- Covers the sloping control panel of a heat press, hides the edges of the cut-outs and can carry the markings. Positions are from the panel's centre, x to the right and y up.
- It lies in a recess 100.6 x 92.6 mm and 0.5 mm deep, with 1.8 mm corners, in a plastic housing.
- Two displays, 37.6 x 19 mm, at (6, 24) and (6, 1.5). Their faces are level with the recess's floor.
- Four lamps, 3 mm across, at (-22, 24), (-22, 1.5), (-1.5, -13) and (17.5, -13).
- Three round keys, 10 mm across, at y -23 and x -20.5, -1.5 and 17.5. They stand 1 mm proud and move 0.25 mm; nothing may rub on them.
- Touched and wiped daily, in a warm room.
- 4,000 a year.

Wiping and fingertips call for a tough, smooth sheet, and PET film is both. At 0.5 mm it fills the recess, so no edge stands up to be picked at. It is stuck down, and the 0.5 mm must include the adhesive: 0.35 mm film on 0.13 mm of transfer adhesive makes 0.48 mm.

The outline is 100 x 92 mm with 1.5 mm corners, which leaves 0.3 mm all round for placing it by hand. Every opening is 0.4 mm larger than the part behind it. The keys thus have 0.2 mm on each side and move without rubbing if the film is centred, while the gap stays too narrow to notice. Laid by eye, the film can sit 0.3 mm off and overlap a key by 0.1 mm. It must therefore be laid against 0.3 mm strips along the left and lower edges of the recess, which are then pulled out.

No bridge is narrower than the one between the two displays: 22.5 - 19.4 = 3.1 mm. That is wide enough to cut and handle, so the displays keep separate windows. One stroke of a steel-rule die makes the outline and all nine openings, without a moulding tool.

The model, in CadQuery:

```python
"""Face film."""

import cadquery as cq

FILM_W, FILM_H, FILM_T, FILM_R, FILM_PLAY = 100, 92, 0.5, 1.5, 0.4
DISPLAY_W = 37.6
DISPLAY_H = 19
DISPLAYS = [(6, 24), (6, 1.5)]
LAMPS = [(-22, 24), (-22, 1.5), (-1.5, -13), (17.5, -13)]
KEY_D = 10
KEYS = [(-20.5, -23), (-1.5, -23), (17.5, -23)]


def panel_openings(play, depth):
    displays = (
        cq.Workplane("XY")
        .pushPoints(DISPLAYS)
        .rect(DISPLAY_W + play, DISPLAY_H + play)
        .extrude(depth)
    )
    lamps = cq.Workplane("XY").pushPoints(LAMPS).circle(1.5 + play / 2).extrude(depth)
    keys = cq.Workplane("XY").pushPoints(KEYS).circle((KEY_D + play) / 2).extrude(depth)
    return displays.union(lamps).union(keys)


film = (
    cq.Workplane("XY")
    .box(FILM_W, FILM_H, FILM_T, centered=(True, True, False))
    .edges("|Z")
    .fillet(FILM_R)
    .cut(panel_openings(FILM_PLAY, FILM_T))
)

result = film
```
